What holds the input shaft's bearings in an aluminium housing, and preloads them, is this part. Datum is the housing's inner face, with six M3 threads, 7.5 deep, on a 56 circle.

The upper bearing's outer ring, 47 outside and 41.4 inside, lies 0.89 below the datum in its bore. The part must press on it. A selected shim, nominally 0.61, goes between part and housing to set the preload. The bearing's inner ring turns and is up to 35.6 across.

In one of the two gearbox versions a carrier turns 4.5 above the datum, and a fixed ring of 67 bore surrounds the part. Shaft thrust is 514 N, up to 1,540 N in a sudden stop. Both versions use the same part, 3,000 a year in all.

The pressing face must reach 0.89 + 0.61 = 1.5 below the flange, so a pilot 1.5 high does it. At 46.95 it slips into the housing's bore. The flange then tightens hard on the shim, and the shim's thickness sets the preload, whatever the screw torque.

The bore is 38.5, 1.4 clear of the turning inner ring at each side. The outside is 66, which passes inside the surrounding ring with 0.5 to spare.

Height is tight: 0.61 of shim and a 3 flange leave 0.89 below the carrier. Cap heads would hit it, so the six M3 screws are countersunk flush. In a stop each one's share of the thrust is 1,540 / 6 = 257 N, and while the flange stays tight on the shim only a part of that adds to the screw's preload.

C45 is strong enough unhardened. The part is turned from tube, which saves boring out the centre, then drilled and blackened.

The model, in FreeCAD:

```python
"""Bearing retainer, drawn upside down to its place in the gearbox: the pilot points up, and z = 0 is the flange's face on the shim, 0.61 above the housing's inner face."""

import math
import FreeCAD as App
import Part
from FreeCAD import Vector

EDGE = 0.3
SLIP = 0.05
INPUT_BEARING = (30, 47, 9, 4.76, 18)  # angular contact 71906 at 25 degrees, a pair on each input shaft: bore, outside, width, ball, number of balls
RETAINER_D, RETAINER_T, RETAINER_PILOT, INPUT_SHOULDER_D = 66, 3, 1.5, 38.5
RETAINER_PCD = 56
RETAINER_THREAD = 3
SUNK_HEADS = {3: (6.72, 2), 4: (8.96, 2.5)}  # head diameter and key of ISO 10642 screws, by thread
CLEARANCE = {3: 3.4, 4: 4.5}


def around(pcd, count, start=0):
    """Centres on a bolt circle."""
    angles = [math.radians(start + 360 * k / count) for k in range(count)]
    return [(pcd / 2 * math.cos(a), pcd / 2 * math.sin(a)) for a in angles]


RETAINER_SCREWS = around(RETAINER_PCD, 6)


def chamfered(corners):
    """The points of each corner of a closed outline; a corner is (diameter, z) or (diameter, z, chamfer)."""
    points = [Vector(d / 2, 0, z) for d, z, *_ in corners]
    result = []
    for k, (here, corner) in enumerate(zip(points, corners)):
        ends = [here + (points[n % len(points)] - here).normalize() * corner[2] for n in (k - 1, k + 1)] if corner[2:] else [here]
        result.append(ends)
    return result


def half_section(outside, inside):
    """The face that a turned piece is revolved from; outside and inside both run from top to bottom."""
    points = [p for corner in chamfered(outside + inside[::-1]) for p in corner]
    return Part.Face(Part.makePolygon(points + points[:1]))


RETAINER = (RETAINER_D, RETAINER_T, INPUT_BEARING[1] - SLIP, RETAINER_PILOT, INPUT_SHOULDER_D)


def plate_outline(d, thickness, pilot_d, pilot_l, bore):
    outside = [(pilot_d, pilot_l, EDGE), (pilot_d, 0), (d, 0, EDGE), (d, -thickness, EDGE)]
    return outside, [(bore, pilot_l, EDGE), (bore, -thickness, EDGE)]


size = RETAINER
screws = RETAINER_SCREWS
thread = RETAINER_THREAD

part = half_section(*plate_outline(*size)).revolve(Vector(0, 0, 0), Vector(0, 0, 1), 360)
head_r = SUNK_HEADS[thread][0] / 2
for x, y in screws:
    base = Vector(x, y, -size[1])
    part = part.cut(Part.makeCone(head_r, 0, head_r, base))  # 90 degree countersink
    part = part.cut(Part.makeCylinder(CLEARANCE[thread] / 2, size[1] + size[3], base))

result = part
Part.show(result)
```
